In each finger of a prosthetic hand, a sliding nut closes and opens the finger through this connecting piece.

- It joins two parallel hardened pins, 2.012 mm in diameter, with their centres 20.2 mm apart.
- At both pins it works in a slot 2.2 mm wide.
- The nut's slot has its floor 2.3 mm from the pin's centre.
- It swings by up to 16° to the nut's path as the finger folds.
- Gripping pulls it with up to 185 N. A push on the back of the straight finger presses it with 990 N.
- Any play at the pins shows as a loose fingertip.
- Greased, with some dust; no seal.
- Four per hand, 600 a year.

990 N of compression sets the material, and play at the pins sets the process. I cut the link from 2 mm hard-rolled 301 stainless by laser. A laser-cut hole is not round enough for a pin, so both eyes are drilled and reamed in a jig, to 2.05 mm and at the right distance.

The link is a plain bar 4 mm wide with round ends. Its 2 mm end radius clears the slot floor by 0.3 mm, and its thickness leaves 0.2 mm in the slots.

Under the push, the bar carries 990 / 8 = 124 MPa and each pin bears on its eye with about 246 MPa, which hard 301 takes. The 185 N pull puts 47 MPa on the 3.9 mm² beside an eye. A waist between the eyes would save almost nothing, so the sides are straight.

The part in CadQuery (millimetres):

```python
"""Drive link. It pulls the finger shut and pushes it open, so that the self-locking screw holds it either way."""

import cadquery as cq

LINK_PIN_D = 2
RUN = 0.05  # a running fit, over its nominal size
LINK_T = 2
EYE_R = 2
DRIVE_LINK_L = 20.2


link = (
    cq.Workplane("XY")
    .center(DRIVE_LINK_L / 2, 0)
    .slot2D(DRIVE_LINK_L + 2 * EYE_R, 2 * EYE_R)
    .rarray(DRIVE_LINK_L, 1, 2, 1)
    .circle((LINK_PIN_D + RUN) / 2)
    .extrude(LINK_T)
)

result = link
```
